The base of our linear module is a 1,410 mm aluminium channel. Each inner wall needs a track for the carriage's balls.

Take the wall's face as datum. A row of 4 mm balls runs along it, centred 0.5 mm in front of the face. It carries load up, down and sideways through 45 degree contacts, at most about 155 N each in work and 400 N in a crash.

On the row's centreline, two things must pass without touching: a 1 mm wire centred 2.6 mm behind the face, and a 1 mm wide plastic tongue that reaches 2 mm behind it. Rubber lips slide along the face; they and the balls enter from one end.

Room: 7 mm of the wall's depth and 12 mm of its height. It must stay clear of the plates that close the base's ends. Greased, some dust. We need 2,000 a year.

A 4 mm ball makes a contact pressure of about 2,000 MPa at 155 N and 2,700 MPa at 400 N. That calls for hardened bearing steel: 100Cr6 bar, milled, hardened, straightened and ground.

The groove is a pointed arch of 2.085 mm radius, 0.52 of the ball's diameter, so each ball rests on two flanks at 45 degrees. A slot 1.5 mm wide and 3.4 mm deep runs down its middle. It clears the wire by at least 0.25 mm.

At 5.6 mm thick, 2.2 mm of steel remains behind the slot. At 9.6 mm wide, it has room for 1 mm bevels, over which the wall's metal can be rolled to lock it.

The length is 1,407 mm. Hardening may add over a millimetre, and 1.5 mm at each end keeps it off the plates. The groove deepens by 0.3 mm over the last 4 mm to let balls in, and the face's end edges are broken for the lips.

The model, in OpenSCAD:

```openscad
// Base raceway.

$fn = 96;

BASE_L = 1410;
CHANNEL_W = 84;
BALL_D = 4;
BALL_Y = 41.5;
RACE_W = 9.6;
RACE_T = 5.6;
RACE_BEVEL = 1;
RACE_LEAD = 0.4;
RACE_END_ROOM = 1.5;  // at each end of the base: a raceway grows as it is hardened, and stays clear of the plates
RACE_GAP = CHANNEL_W / 2 - BALL_Y;  // from the ball line to each raceway's face
ARCH_OFFSET = 0.06;  // Gothic arch of 0.52 ball diameters, with 45 degree contact; graded balls set the preload
ARCH_R = BALL_D / 2 + ARCH_OFFSET * sqrt(2);
RUN_IN_L = 4;  // eases the balls under load
RUN_IN_DEEP = 0.3;
RACE_SLOT_W = 1.5;  // room for the retainer and for grease
RACE_SLOT_DEEP = 3.4;
SIDES = [-1, 1];
eps = 0.01;

function both_sides(half) =
    concat(half, [for (i = [len(half) - 1 : -1 : 0]) [-half[i][0], half[i][1]]]);

length = BASE_L - 2 * RACE_END_ROOM;

edge = RACE_W / 2;

module arch() {
    intersection() {
        translate([-ARCH_OFFSET, RACE_GAP + ARCH_OFFSET]) circle(ARCH_R);
        translate([ARCH_OFFSET, RACE_GAP + ARCH_OFFSET]) circle(ARCH_R);
    }
    hull()
        for (s = SIDES)
            translate([0, s * (RACE_SLOT_DEEP - RACE_SLOT_W / 2)])
                circle(d = RACE_SLOT_W);
}

module profile() {
    difference() {
        polygon(both_sides([
            [edge - RACE_LEAD, -RACE_T],
            [edge, RACE_LEAD - RACE_T],
            [edge, -RACE_BEVEL],
            [edge - RACE_BEVEL, 0]
        ]));
        arch();
    }
}

module race() {
    difference() {
        rotate([90, 0, 90])
            linear_extrude(length, center = true)
                profile();

        for (s = SIDES) {
            // the face's ends are broken, for the wipers
            translate([s * length / 2, 0, 0])
                rotate([90, 0, 0])
                    linear_extrude(RACE_W + 2 * eps, center = true)
                        circle(RACE_LEAD, $fn = 4);

            // run-in
            translate([s * (length / 2 - RUN_IN_L / 2), 0, RACE_GAP - RUN_IN_DEEP / 2])
                rotate([0, atan2(s * RUN_IN_L, -RUN_IN_DEEP), 0])
                    cylinder(h = RUN_IN_L + 2, d = BALL_D, center = true);
        }
    }
}

race();
```
